- Steadies the carrying fin on top of a small ROV's hull against sideways pull. Two are used, one near each end of the fin.
- Hull: aluminium 6061 tube, 100 mm across, with a 2 mm wall.
- Fin: 8 mm plate of the same alloy, standing upright along the hull's crown. Where this part crosses it, the fin has a notch 6.2 mm wide and 8 mm high, open at the bottom. The fin is at least 19 mm high there.
- Load on each: 100 N upward, and 50 N sideways at 50 mm above the crown.
- Permanently in sea water; all joints must be reachable from outside.
- Yearly need: 100.

The sideways pull makes 50 N x 50 mm = 2.5 N m at the crown. On the fin's own 8 mm foot, that would load the thin hull wall with a pair of forces of about 310 N. Feet 60 mm apart bring them down to 42 N, so the part is a cross plate with a wide, curved foot.

It is laser-cut from 6 mm 6061, which enters the fin's notch with 0.2 mm of play and welds to both neighbours. The underside follows the hull's 50 mm radius.

The plate stands 16 mm above the crown, below the fin's edge. A slot 8.2 mm wide and 8 mm deep from the top takes the fin, so the two pieces interlock and hold each other upright for welding. Above the feet the sides slope in to a 32 mm top. Two 4 mm holes are drilled, since they are smaller than the plate is thick.

The model, in build123d:

```python
"""Fin gusset. The origin is on the hull's axis, with y up, so the crown is at y = 50; z runs along the hull."""

from build123d import *

HULL_D = 100
FIN_T = 8
GUSSET_T = 6
GUSSET_H = 16
GUSSET_TOP = 16
GUSSET_FOOT = 30
GUSSET_HOLE = (11, 57, 4)


def outline(*corners, plane=Plane.XY):
    """A closed outline. A third number at a corner chamfers it, or rounds it if negative."""
    with BuildSketch(plane) as sketch:
        Polygon(*[corner[:2] for corner in corners], align=None)
        for x, y, size in (corner for corner in corners if len(corner) == 3):
            vertex = sketch.vertices().sort_by_distance((x, y, 0))[0]
            if size > 0:
                chamfer(vertex, size)
            else:
                fillet(vertex, -size)
    return sketch.sketch


def mirrored(*corners):
    """Corners of the right half, followed by those of the left."""
    return [*corners, *[(-corner[0], *corner[1:]) for corner in reversed(corners)]]


r = HULL_D / 2
with BuildPart() as gusset:
    with BuildSketch():
        add(outline(*mirrored((GUSSET_FOOT, r - 16), (GUSSET_FOOT, r - 6), (GUSSET_TOP, r + GUSSET_H / 2 + 2), (GUSSET_TOP, r + GUSSET_H, -1))))
        Circle(r, mode=Mode.SUBTRACT)
        with Locations((0, r + GUSSET_H)):
            Rectangle(FIN_T + 0.2, GUSSET_H, mode=Mode.SUBTRACT)  # halving joint
    extrude(amount=GUSSET_T)
    with Locations(*[(s * GUSSET_HOLE[0], GUSSET_HOLE[1]) for s in (-1, 1)]):
        Hole(GUSSET_HOLE[2] / 2)

result = gusset.part
```
